A 36 mm corrugated conduit leaves the front of a robot's elbow through a right-angled fitting, then swings in a free loop. It has to be held just after the fitting, so that the loop doesn't work on the thread.

Datum: the fitting's axis where it meets the elbow's front face; y runs to the robot's left, z up.
- The conduit's centre line runs along y, 42 mm in front of the face, at z = 0.
- It is held at y = −50 by a two-hole saddle, M5 holes 54 mm apart, across the conduit.
- The elbow offers two M5 threads at y = −32 and +4, z = +36.
- The machined face reaches from y = −60 to +24 and up to z = +45.
- The fitting's collar is 44 mm across and stands 15 mm out from the face; its socket round the conduit is 41 mm across and ends at y = −39.
- Allow 50 N from the loop in any direction.
- Spatter and dust. Needed: 400 a year.

A single fold does this job: a leg flat on the elbow and an arm reaching out over the conduit. I cut it from 3 mm DC01 sheet by laser and bend it once.

The arm's underside lies at z = +18, half the conduit's diameter above its centre line, so the saddle holds the conduit exactly in line with the fitting. The arm is 20 mm wide and ends 1 mm short of the fitting's socket, which stands 2.5 mm higher than the arm's underside. With 50 N on the saddle, the bend sees about 50 × 42 = 2,100 N mm on a section modulus of 20 × 3²/6 = 30 mm³, or 70 MPa. A push along the conduit toward the fitting bends the leg harder, beside the near screw, where it is only 17 mm high: 2,100 N mm on 17 × 3²/6 = 25.5 mm³ makes 82 MPa, and the 35.5 mm from there down to the conduit add 50 × 35.5 / (3 × 17²/6) = 12 MPa. Mild sheet carries these 95 MPa or so as well.

The leg widens sideways to 72 mm to reach both threads and stays within the machined face. Clinch nuts in the arm take the saddle's screws from below, so no loose nut has to be held. The bracket is tumbled and powder coated.

The part in build123d (millimetres):

```python
"""Conduit bracket. z = 0 is the arm's underside; the brief's datum lies at (136, -8, -18), with y and z the same way."""

import math
from typing import NamedTuple
from build123d import *

PITCH = {3: 0.5, 4: 0.7, 5: 0.8, 6: 1, 8: 1.25, 10: 1.5, 12: 1.75, 16: 2, 22: 1, 36: 1.5}
CLEARANCE = {3: 3.4, 4: 4.5, 5: 5.5, 6: 6.6, 8: 9, 10: 11, 12: 13.5, 16: 18}
CAP_HEAD = {3: 5.5, 4: 7, 5: 8.5, 6: 10, 8: 13, 10: 16, 12: 18}  # ISO 4762
CLINCH = {4: (5.4, 7.9), 5: (6.4, 8.7)}
DRILL_POINT = 0.18  # height of a 140 degree point, in diameters


def polar(radius, angle, centre=(0, 0)):
    return centre[0] + radius * math.cos(math.radians(angle)), centre[1] + radius * math.sin(math.radians(angle))


def shifted(spots, centre):
    return [(centre[0] + u, centre[1] + v) for u, v in spots]


def frame(u0, u1, v0, v1, radius=0):
    return [(u0, v0, radius), (u1, v0, radius), (u1, v1, radius), (u0, v1, radius)]


class Via(NamedTuple):
    """Between two corners of an outline: the side is an arc through this point."""

    u: float
    v: float


def outline(corners):
    """A sketch through corners (u, v, edge): a positive edge is a radius, a negative one a chamfer."""
    ends = [(k, c) for k, c in enumerate(corners) if not isinstance(c, Via)]
    with BuildSketch() as sketch:
        with BuildLine():
            for (k, a), (_, b) in zip(ends, ends[1:] + ends[:1]):
                via = corners[(k + 1) % len(corners)]
                if isinstance(via, Via):
                    ThreePointArc(a[:2], tuple(via), b[:2])
                else:
                    Line(a[:2], b[:2])
        make_face()
        for _, (u, v, *edge) in ends:
            if edge and edge[0]:
                corner = sketch.vertices().sort_by_distance((u, v, 0))[0]
                (fillet if edge[0] > 0 else chamfer)(corner, abs(edge[0]))
    return sketch.sketch


class Side(NamedTuple):
    """A face of a piece: its sketch plane, and whether it looks along that plane's normal (1) or against it (-1)."""

    plane: Plane
    way: int

    @property
    def normal(self):
        return self.plane.z_dir * self.way

    def at(self, u=0, v=0, lift=0):
        return Location(Plane(self.plane.from_local_coords((u, v, lift * self.way)), self.plane.x_dir, self.normal))


def up(z):
    return Side(Plane.XY.offset(z), 1)


def down(z):
    return Side(Plane.XY.offset(z), -1)


def front(x):
    return Side(Plane.YZ.offset(x), 1)


def slab(corners, side, height, draft=0, edge=0):
    """An outline extruded out of a side, with draft and a rounded far edge."""
    with BuildPart() as body:
        extrude(outline(corners), amount=abs(height), taper=draft)
        if edge:
            fillet(body.faces().sort_by(Axis.Z)[-1].edges(), edge)
        if side.way * height < 0:
            mirror(about=Plane.XY, mode=Mode.REPLACE)
    return side.plane.location * body.part


def turned(profile, axis="Z", centre=(0, 0)):
    """A profile of (radius, place along the axis) revolved about an axis through centre."""
    plane, line, origin = {"X": (Plane.YX, Axis.X, (0, *centre)), "Y": (Plane.XY, Axis.Y, (centre[0], 0, centre[1])), "Z": (Plane.XZ, Axis.Z, (*centre, 0))}[axis]
    with BuildPart() as body:
        revolve(plane.location * outline(profile), axis=line)
    return Pos(origin) * body.part


class Holes(NamedTuple):
    """Like holes in a side. thread: tapped so deep, and d is the thread's size. sink: a counterbore (d, depth)."""

    side: Side
    spots: list
    d: float
    depth: float
    thread: float = 0
    sink: tuple = ()
    reamed: bool = False

    @property
    def core(self):
        return round(self.d - PITCH[self.d], 1) if self.thread else self.d

    def seats(self, lift=0):
        return [self.side.at(*spot, lift - (self.sink[1] if self.sink else 0)) for spot in self.spots]

    def cutters(self):
        steps = [s for s in (self.sink, (self.d, self.thread) if self.thread else (), (self.core, self.depth)) if s]
        levels = [0.5, *(-depth for _, depth in steps)]
        wall = [(d / 2, z) for k, (d, _) in enumerate(steps) for z in levels[k : k + 2]]
        tool = turned([(0, levels[0]), *wall, (0, -self.depth - (DRILL_POINT * self.core if self.core <= 25 else 0))])
        return [self.side.at(*spot) * tool for spot in self.spots]


def clear(side, spots, size, through, sink=0):
    """Clearance holes for a screw of that size, with a counterbore so deep for its head."""
    return Holes(side, spots, CLEARANCE[size], through + 0.5, sink=(math.ceil(CAP_HEAD[size] + 0.6), sink) if sink else ())


def clinched(side, spots, size, through):
    """Holes in a sheet for the clinch nuts of screws that come from that side."""
    return Holes(side, spots, CLINCH[size][0], through + 0.5)


def machine(features):
    """Cuts named features from the piece that is being built."""
    for feature in features.values():
        add(feature.cutters(), mode=Mode.SUBTRACT)


class Flange(NamedTuple):
    """A leg folded from the edge start-end of a sheet, which lies to the edge's left; corners are (along the edge, out from the bend)."""

    start: tuple
    end: tuple
    angle: float
    corners: list

    def hinge(self, thickness):
        return Axis((*self.start, 2 * thickness if self.angle > 0 else -thickness), Vector(self.start) - Vector(self.end))

    def face(self, thickness, level=0):
        """The plane of the folded leg, so far above its underside; its u runs back along the edge from end."""
        flat = Plane((*self.end, level), Vector(self.start) - Vector(self.end), (0, 0, 1))
        return Plane(Face.make_rect(1, 1, flat).rotate(self.hinge(thickness), self.angle).center(), flat.x_dir, flat.z_dir.rotate(Axis((0, 0, 0), flat.x_dir), self.angle))


class Sheet(NamedTuple):
    """A piece of sheet on z = 0; every bend has an inner radius of one thickness."""

    thickness: float
    corners: list
    features: dict
    flanges: tuple = ()

    def part(self):
        with BuildPart() as sheet:
            extrude(outline(self.corners), amount=self.thickness)
            for leg in self.flanges:
                edge = Face(Wire.make_polygon([(*leg.start, 0), (*leg.end, 0), (*leg.end, self.thickness), (*leg.start, self.thickness)]))
                hinge = leg.hinge(self.thickness)
                revolve(edge, axis=hinge if leg.angle > 0 else hinge.reverse(), revolution_arc=abs(leg.angle))
                add(slab(leg.corners, Side(leg.face(self.thickness), 1), self.thickness))
            machine(self.features)
        return sheet.part


class Saddle(NamedTuple):
    """A two-hole saddle over a cable that lies along x."""

    d: float
    screw: int
    width: float

    @property
    def ear(self):
        return self.d / 2 + 2 * self.screw - 1

    def spots(self, centre=(0, 0), angle=0):
        return [polar(self.ear, angle + side, centre) for side in (90, -90)]

    @property
    def holes(self):
        return clear(up(SADDLE_T), self.spots(), self.screw, SADDLE_T)


CONDUIT_D = 36
SADDLE_T = 1.5
CONDUIT_SADDLE = Saddle(CONDUIT_D, 5, 18)
FITTING_R = 27


class Fitting(NamedTuple):
    """An angled fitting for the conduit: its thread points to -z, and after its neck it bends toward +x."""

    angle: float
    neck: float

    def on_bend(self, share):
        return Pos(FITTING_R, 0, self.neck) * Rot(0, share * self.angle, 0) * Pos(-FITTING_R, 0, 0)


ELBOW_BEND = Fitting(90, 15)
CLAMP_T = 3
ELBOW_FRONT = 136
ELBOW_FITTING, CONDUIT_BRACKET_SCREWS = (-8, 68), [(-40, 104), (-4, 104)]
CONDUIT_BRACKET_Z, CONDUIT_SADDLE_AT = ELBOW_FITTING[1] + CONDUIT_D / 2, (ELBOW_FRONT + ELBOW_BEND.neck + FITTING_R, -58)
CONDUIT_ARM = frame(ELBOW_FRONT + 2 * CLAMP_T, CONDUIT_SADDLE_AT[0] + 35, CONDUIT_SADDLE_AT[1] - 10, CONDUIT_SADDLE_AT[1] + 10)
CONDUIT_LEG = Flange(CONDUIT_ARM[3][:2], CONDUIT_ARM[0][:2], 90, [(0, 0), (20, 0), (23, 3), (72, 3, 5), (72, 20, 5), (0, 20, 5)])
CONDUIT_BRACKET_SHEET = Sheet(CLAMP_T, [CONDUIT_ARM[0], *[(x, y, 5) for x, y, _ in CONDUIT_ARM[1:3]], CONDUIT_ARM[3]], {
    "Screws": clear(front(ELBOW_FRONT + CLAMP_T), shifted(CONDUIT_BRACKET_SCREWS, (0, -CONDUIT_BRACKET_Z)), 5, CLAMP_T),
    "Saddle nuts": clinched(down(0), CONDUIT_SADDLE.spots(CONDUIT_SADDLE_AT, 90), 5, CLAMP_T),
}, (CONDUIT_LEG,))


def lift(height):
    return Pos(0, 0, height)


result = CONDUIT_BRACKET_SHEET.part()
```
